We need the floor and both side walls of a heated food bay that slides out of a delivery robot. x counts from the middle, y to the rear, z up from the ground, in mm.

It rests on two plastic rails from x 133 outward, y −95 to 185, at z 336; their lips guide its sides at x 169. A thumb screw at x ±141, y −80 holds it to each rail. A separate roof (top at z 559) and back (outside at y 198), bent from one sheet, are welded on.

The door has three facets, so the mouth runs straight at y −191 to x ±87, then back at 45°. A clip-on seal grips its edges. Under the floor a bonded mat, 260 × 330, heats to 70 °C; with its insulation it leaves 4.5 mm of air above the robot's frame, but 1.75 mm above four screw heads there, at x ±84.

The load is 10 kg of food, wiped out daily. 60 a year.

Ten kilograms over a 266 mm span between the rails is a light load, so thin sheet will do: 1.5 mm aluminium 5052, which spreads the mat's heat well. Spread evenly, 100 N bends the floor by about 5 × 100 × 266³ / (384 × 70,000 × 109) = 3.2 mm, less than the 4.5 mm of air below. At the screw heads it is 55% of that, 1.8 mm, so the insulation just touches them. With all of it along the middle it would be 5 mm, so the soft insulation may touch the frame as well.

The front 96 mm of the floor hangs out ahead of the rails and gives more. With the whole load on its edge it would bend by 100 × 96³ / (3 × 70,000 × 94.5) = 4.5 mm even if it were clamped at the rails' ends and stayed 336 mm wide. It isn't clamped, and it narrows to 174 mm, so the seal on that edge may come to rest on the frame, 8 mm below it.

One laser-cut blank with two bends gives floor and sides without a seam between them, where food spills. The sides stand at x ±168, 1 mm inside the rails' lips. They end at z 557.5, just under the roof.

In front the floor follows the door's facets, and the sides start at y −110, where the 45° line reaches them. So the seal runs round the mouth on plain sheet edges.

Small notches at the upper rear corners clear the bend between roof and back. The thumb screws pass 6 mm holes. Powder coat goes on after welding.

The part in CadQuery (millimetres):

```python
"""Bay tub. The floor and both sides."""

import cadquery as cq

CLEAR = {3: 3.4, 4: 4.5, 5: 5.5, 6: 6.6}
BAY_X = 168
BAY_BACK = 198
BAY_Z = (336, 559)
BAY_T = 1.5
MOUTH_X = 87
SEAL = (8, 6)
RAIL_X = 141
THUMB_Y = (-80, 170)
LID_POST_L = 25
DOOR_WALL = 3.5
DOOR_TAPE = (40, 340, 1)
DOOR_Y = -228
CARRIER_Y = DOOR_Y + DOOR_WALL + DOOR_TAPE[2]
MOUTH_Y = CARRIER_Y + LID_POST_L + BAY_T + SEAL[1]


def mouth(half):
    """The +x half of the bay's mouth in plan, from the side inward."""
    return [(half, MOUTH_Y + half - MOUTH_X), (MOUTH_X, MOUTH_Y)]


def bay_plan(back, half=BAY_X):
    corners = [(half, back), *mouth(half)]
    return [*corners, *((-x, y) for x, y in reversed(corners))]


(low, top), back = BAY_Z, BAY_BACK - BAY_T
front = mouth(BAY_X)[0][1]
rim = top - BAY_T
inner = BAY_X - BAY_T
bend = 2 * BAY_T  # outside radius; the inside radius is one thickness

tub = (
    cq.Workplane("XZ", origin=(0, front, 0))
    .moveTo(-BAY_X, rim)
    .lineTo(-BAY_X, low + bend)
    .tangentArcPoint((-BAY_X + bend, low), relative=False)
    .lineTo(BAY_X - bend, low)
    .tangentArcPoint((BAY_X, low + bend), relative=False)
    .lineTo(BAY_X, rim)
    .lineTo(inner, rim)
    .lineTo(inner, low + bend)
    .tangentArcPoint((BAY_X - bend, low + BAY_T), relative=False)
    .lineTo(-BAY_X + bend, low + BAY_T)
    .tangentArcPoint((-inner, low + bend), relative=False)
    .lineTo(-inner, rim)
    .close()
    .extrude(front - back)
)

floor = (
    cq.Workplane("XY", origin=(0, 0, low))
    .polyline(bay_plan(back, BAY_X - 2 * BAY_T - 2))
    .close()
    .extrude(BAY_T)
)

# clears the bend between roof and back
notch = cq.Workplane("XY").box(2 * BAY_X, 2, BAY_T + 2, centered=(True, False, False)).translate((0, back - 2, rim - 2))

holes = (
    cq.Workplane("XY", origin=(0, 0, low))
    .pushPoints([(s * RAIL_X, THUMB_Y[0]) for s in (1, -1)])
    .circle((CLEAR[5] + 0.5) / 2)
    .extrude(BAY_T)
)

result = tub.union(floor).cut(notch).cut(holes)
```
